- Carries the foot-mounted motor of a blower whose wheel hangs on the motor shaft, so the motor's position sets the wheel's running gap.
- Datum: middle of the front edge, which is joined to an upright plate.
- Motor feet: 10 mm holes at 70 mm either side, 54 and 179 mm back, for M8 bolts. The feet reach 88 mm sideways and 194 mm back.
- Locators: 10 mm sleeves round the bolts of the front left and rear right feet. They must hold the motor within about 0.1 mm, yet accept feet drilled slightly off pitch.
- Below: two legs, 116 mm over their outer faces, running 174 mm back.
- Earth: an M6 bolt for a ring terminal, near the right rear foot, reachable from above.
- Load: 26.5 kg motor, a 3.9 kg wheel about 170 mm in front of the feet's centre, and 23 N·m starting torque about the shaft.
- Indoors, damp; 400 a year.

Position matters more here than strength. Each front foot bolt, 12 mm outside a leg, carries about 65 N from the motor, 36 N from the wheel and 82 N from starting torque. On a 40 mm strip of 4 mm plate that makes 183 × 12 / 107 = 21 MPa, so 4 mm mild steel is enough.

Three foot holes are 10.2 mm, which leaves the 10 mm sleeve 0.1 mm each way. The fourth, at the rear right, is a slot 12 mm long and 10.2 mm wide, pointing at the opposite sleeve. It fixes the motor's angle but lets the distance between the feet vary.

The plate is 195 mm deep, which just covers the feet, and 220 mm wide. That width leaves room beside the right foot for an 8 mm hole, the pilot for an M6 weld nut that takes the earth bolt from above. Everything is laser cut in one pass, so the holes keep their pitch without a drilling jig.

The part in CadQuery (millimetres):

```python
"""Motor shelf. Built from the middle of its front edge."""

import math

import cadquery as cq

PLATE = 4
CORNER_R = 2
SCROLL_W = 140
NUT_HOLE_D = 8  # pilot of a DIN 929 M6 weld nut
HUB_Y = 84
HUB_WEB = 12
SHAFT_L = 50
FOOT_A, FOOT_B, FOOT_C, FOOT_HOLE_D = 140, 125, 56, 10
SHOULDER_Y = HUB_Y + HUB_WEB + SHAFT_L
BASE_SIDE = 220
BRACKET_T = 8
BRACKET_Y = SCROLL_W + BRACKET_T
SHELF_L = 195
FOOT_Y = SHOULDER_Y + FOOT_C + FOOT_B / 2
FEET = [(x * FOOT_A / 2, y * FOOT_B / 2) for x in (-1, 1) for y in (-1, 1)]
DOWELS = FEET[0], FEET[-1]
SHELF_HOLE_D, SHELF_SLOT_L = FOOT_HOLE_D + 0.2, FOOT_HOLE_D + 2
EARTH_X, EARTH_Y = 98, 325  # earth bolt on the shelf

shelf = (
    cq.Workplane("XY")
    .box(BASE_SIDE, SHELF_L, PLATE, centered=(True, False, False))
    .edges("|Z and >Y")
    .fillet(CORNER_R)
    # IEC 90L feet
    .faces(">Z")
    .workplane(origin=(0, FOOT_Y - BRACKET_Y, 0))
    .pushPoints(FEET[:-1])
    .hole(SHELF_HOLE_D)
    .faces(">Z")
    .workplane(origin=(0, FOOT_Y - BRACKET_Y, 0))
    .pushPoints([DOWELS[1]])
    .slot2D(SHELF_SLOT_L, SHELF_HOLE_D, math.degrees(math.atan2(DOWELS[1][1], DOWELS[1][0])))
    .cutThruAll()
    .faces(">Z")
    .workplane(origin=(EARTH_X, EARTH_Y - BRACKET_Y, 0))
    .hole(NUT_HOLE_D)
)

result = shelf
```
